Sheet for the stator core of an 8-pole servo motor, 3,600,000 a year. The sheets are stacked to 90 mm.

All sizes are from the motor's axis. The rotor is 58.6 in diameter. The aluminium housing has a 100.00 bore; it is heated and shrunk over the stack. A 4 mm guide pin stands 2 mm into that bore at the top and must steer the stack as it drops in.

The core carries twelve coils, one round each tooth, wound in place by a needle 2.3 wide. Each tooth carries up to 0.94 mWb, alternating at 200 Hz. The torque peaks at 18 Nm. The housing loses its grip when warm, so casting resin must find a hold on the stack's outside.

At 200 Hz, plain steel strip would lose about three times as much to eddy currents as silicon steel. The sheet is 0.5 mm M400-50A, punched in a progressive die and coated to insulate it from its neighbours.

- Teeth are 7.5 mm wide with parallel flanks: 0.94 mWb over 7.5 × 90 mm is 1.4 T, below saturation.
- Twelve slots run from radius 32 to 45 and leave a yoke 5 mm thick at mid-slot. Their 3 mm mouths pass the needle.
- The 60 mm bore gives the rotor 0.7 mm of clearance.
- The outside is 100.08 mm, a 0.08 mm shrink fit.

Four notches, 4.4 wide and 2.2 deep, lie on the outside. The upper one slides along the pin, and all four then fill with resin. Each sits behind a tooth, not behind a slot where the yoke is thinnest. With four equal notches and twelve equal teeth, every sheet is the same.

The model, in CadQuery:

```python
"""Stator lamination."""

import math
import cadquery as cq

STATOR_PIN_D = 4
SLOTS = 12
SHEET_T = 0.5
STATOR_D, STATOR_BORE, TOOTH_W, SLOT_TOP, SLOT_BOTTOM, SLOT_MOUTH = 100.08, 60, 7.5, 32, 45, 3


def slot_half(along):
    """Half the width of a stator slot, at that distance from the axis."""
    return along * math.tan(math.pi / SLOTS) - TOOTH_W / 2 / math.cos(math.pi / SLOTS)


SLOT_ANGLES = [(k + 0.5) * 360 / SLOTS for k in range(SLOTS)]
NOTCH_WIDTH, NOTCH_DEPTH = STATOR_PIN_D + 0.4, 2.2


def slot_corners():
    """A stator slot about the x axis, open to the bore."""
    half = [
        (STATOR_BORE / 2 - 2, SLOT_MOUTH / 2),
        (SLOT_TOP, SLOT_MOUTH / 2),
        (SLOT_TOP, slot_half(SLOT_TOP)),
        (SLOT_BOTTOM, slot_half(SLOT_BOTTOM)),
    ]
    return half + [(x, -y) for x, y in reversed(half)]


slot = (
    cq.Workplane("XY")
    .polyline(slot_corners())
    .close()
    .extrude(SHEET_T)
    .edges("|Z")
    .filter(lambda e: abs(e.Center().x - SLOT_TOP) < 0.01)
    .fillet(0.3)
    .edges("|Z and >X")
    .fillet(0.5)
)

# the upper notch slides along the guide pin; all four are then cast full of resin
notches = (
    cq.Workplane("XY")
    .polarArray(STATOR_D / 2, 0, 360, 4)
    .rect(2 * NOTCH_DEPTH, NOTCH_WIDTH)
    .extrude(SHEET_T)
)

lamination = (
    cq.Workplane("XY")
    .circle(STATOR_D / 2)
    .circle(STATOR_BORE / 2)
    .extrude(SHEET_T)
    .cut(notches)
)
for angle in SLOT_ANGLES:
    lamination = lamination.cut(slot.rotate((0, 0, 0), (0, 0, 1), angle))

result = lamination
```
